A pump's impeller is held on its motor shaft by one central M8 bolt, and something must pass the bolt's force to the impeller's top face and keep water out of its 25 mm bore. That face is 96 mm across and has a rebate 39.3 mm in diameter and 1.5 mm deep for a 34 x 2 mm O-ring, which has nothing to hold it from inside; a bonded seal, 14 mm across, goes under the bolt's head. The part spins at 2,200 rpm in silty water, inside a fairing with an 86 mm bore, and 120 are needed a year.

Everything about this part is round, so it is turned from stainless 304 bar, which also keeps it in balance.

A 34 mm boss on the underside fills the O-ring's missing inner wall. It is 1.2 mm deep in a 1.5 mm rebate, so it never touches the bottom and the flange always seats on the impeller. The 2 mm ring is squeezed to 1.5 mm.

The flange is 60 mm across. It bears on a ring about 10 mm wide outside the rebate and stays 13 mm clear of the fairing. At 8 mm thick it bridges the rebate stiffly under the bolt. Its upper edge is bevelled from half its height.

The hole is 9 mm for the M8 bolt. The flat top round it seats the bonded seal, which closes the other way into the bore from above.

CAD program (FreeCAD, mm):

```python
"""Impeller washer. Its boss holds the O-ring that shuts the impeller's bore."""

import FreeCAD as App
import Part
from FreeCAD import Vector

CLEAR = {3: 3.4, 4: 4.5, 6: 6.6, 8: 9, 10: 11, 12: 13.5, 16: 17.5}  # clearance holes, ISO 273 medium
RING_GROOVE = (2.65, 1.5)
NOSE_D = 60
NOSE_T = 8
NOSE_RING_D = 34


def half_section(points):
    """The (radius, z) outline of a round piece, to revolve about z."""
    corners = [Vector(r, 0, z) for r, z in points]
    return Part.Face(Part.makePolygon(corners + corners[:1]))


hole, boss, depth = CLEAR[8] / 2, NOSE_RING_D / 2, RING_GROOVE[1] - 0.3
washer = half_section([
    (hole, -depth),
    (boss, -depth),
    (boss, 0),
    (NOSE_D / 2, 0),
    (NOSE_D / 2, NOSE_T - 4),
    (NOSE_D / 2 - 8, NOSE_T),
    (hole, NOSE_T),
]).revolve(Vector(0, 0, 0), Vector(0, 0, 1), 360)

result = washer
Part.show(result)
```
